Two miniature air regulators lie side by side in front of an upright plate, each 15 mm wide, and one end of the pair is screwed to the plate; this part steadies them while someone turns their knobs. With the plate's front face and the regulators' top as datum, each has a blind stub, 8 mm in diameter and 11 mm long, that points up 7.5 and 22.5 mm in front of the plate, and M4 screws come through the plate from behind in line with the stubs, 19 and 30 mm up, and reach 8 mm out of it. The knobs' housings begin 12 mm to the right of the stubs' axes; 20 are needed a year, for indoor use.

The stubs are the only free feature to hold, so the part is a block that fits over both of them. Its two holes are 8.3 mm wide and 12 mm deep, which gives each stub 0.15 mm of play all round and 1 mm at the end. The block then rests on the regulators' tops.

It is 30 mm deep, as deep as the pair, and 16 mm wide, so it stays 4 mm away from the knobs' housings. The height of 37 mm puts the M4 threads above the stub holes and leaves 7 mm over the upper one's centre. They are 10 mm deep for the 8 mm of screw.

An M3 set screw in the front, 8 mm up, presses on the outer stub and takes out its play. I mill the block from 6061-T6 and anodise it; two set-ups and a drilling step suit so few pieces.

CAD program (FreeCAD, mm):

```python
"""Regulator holder."""

import FreeCAD as App
import Part
from FreeCAD import Vector

G18 = 9.728  # ISO 228 G1/8
PITCH = {2: 0.4, 3: 0.5, 4: 0.7, 5: 0.8, 6: 1, 8: 1, G18: 0.907}  # M8 is the fine thread of sensors and plugs
TAP_DRILL = {2: 1.6, 3: 2.5, 4: 3.3, 5: 4.2, 6: 5, 8: 7, G18: 8.8}
RUN_OUT = 3  # pitches of core hole under a blind thread
WIDTH = 94  # of the module's frame, without the air gear; the plate's front face lies half of this in front of the module's middle
FRONT = -WIDTH / 2
HOLDER_L = 16
HOLDER_D = 30
HOLDER_H = 37
HOLDER_SCREW_Z, HOLDER_THREAD, HOLDER_LOCK_Z = [19, 30], 10, 8
REGULATOR_W = 15
REGULATOR_Y = [FRONT - (n + 0.5) * REGULATOR_W for n in range(2)]  # the stubs' axes from the module's middle, the one nearer the plate first
STUB_HOLE = 8.3
STUB_DEPTH = 12
PY = Vector(0, 1, 0)
MY = Vector(0, -1, 0)
MZ = Vector(0, 0, -1)


def drilled(shape, points, way, d, depth):
    for p in points:
        shape = shape.cut(Part.makeCylinder(d / 2, depth, Vector(*p), way * -1))
    return shape


def core_depth(size, depth):
    return depth + RUN_OUT * PITCH[size]


def tapped(shape, points, way, size, depth):
    shape = drilled(shape, points, way, size, depth)
    return drilled(shape, points, way, TAP_DRILL[size], core_depth(size, depth))


holder = Part.makeBox(HOLDER_L, HOLDER_D, HOLDER_H, Vector(-HOLDER_L / 2, -HOLDER_D, 0))
holder = drilled(holder, [(0, y - FRONT, 0) for y in REGULATOR_Y], MZ, STUB_HOLE, STUB_DEPTH)
holder = tapped(holder, [(0, 0, z) for z in HOLDER_SCREW_Z], PY, 4, HOLDER_THREAD)
holder = tapped(holder, [(0, -HOLDER_D, HOLDER_LOCK_Z)], MY, 3, REGULATOR_W / 3)

result = holder
Part.show(result)
```
